A sheet-metal cover over a motor's capacitor must keep out splashed coolant where it meets the motor's round shell.

- The shell is 143 mm in diameter, and the cover's long side lies along the motor's axis.
- The cover's brim follows the shell's curve. It is 54 mm wide and 150 mm long round a box of 46 × 142 mm.
- Two screws hold it, on the centreline and 158 mm apart. Each goes into a nut whose 9 mm head stands on the shell and holds the brim 1 mm off it.
- The seal must stay in place while the cover is off.
- It meets oily, water-based coolant. 3,000 are needed a year.

The nut heads fix the closed gap at 1 mm, so the seal can be chosen by its squeeze alone. Closed-cell nitrile sponge 1.5 mm thick is pressed down by one third under the flat of the brim. That takes up waviness in brim and shell, and overtightened screws cannot crush it. Nitrile also stands the oily coolant.

The gasket is a frame 54 mm wide, the same as the brim, with a 6 mm band all round. Its length is 149 mm, which just fits between the inner edges of the two nut heads. The screws are therefore outside the sealed space and need no holes through the sponge.

These widths are measured straight across the curve. The gasket is die-cut flat, 55.4 mm wide with 6.4 mm bands along its long sides, and bent round the shell as it is stuck down. An adhesive back keeps it there when the cover comes off.

The model, in CadQuery:

```python
"""Hood gasket. A self-adhesive frame of sponge on the shell, under the cover's brim"""

import cadquery as cq

SHELL_D = 143
HOOD_L = 142
HOOD_W = 46
HOOD_X = 112
HOOD_END_R = 9
HOOD_BRIM = 4
HOOD_SCREW_Z = 79
NUT_HEAD = 9
HOOD_SEAL_L, HOOD_SEAL_W, HOOD_SEAL_T = 2 * HOOD_SCREW_Z - NUT_HEAD, 6, 1.5

opening = (
    cq.Workplane("YZ")
    .rect(HOOD_W + 2 * HOOD_BRIM - 2 * HOOD_SEAL_W, HOOD_SEAL_L - 2 * HOOD_SEAL_W)
    .extrude(HOOD_X)
    .edges("|X")
    .fillet(HOOD_END_R + HOOD_BRIM - HOOD_SEAL_W)
)
shell = (
    cq.Workplane("XY")
    .cylinder(2 * HOOD_L, SHELL_D / 2)
    .rotate((0, 0, 0), (0, 0, 1), 180)  # the seam away from the gasket
)
patch = (
    cq.Workplane("YZ")
    .rect(HOOD_W + 2 * HOOD_BRIM, HOOD_SEAL_L)
    .extrude(HOOD_X)
    .edges("|X")
    .fillet(HOOD_END_R + HOOD_BRIM)
    .cut(opening)
    .intersect(shell)
)

result = cq.Workplane(obj=patch.faces(">X").val().thicken(HOOD_SEAL_T))
```
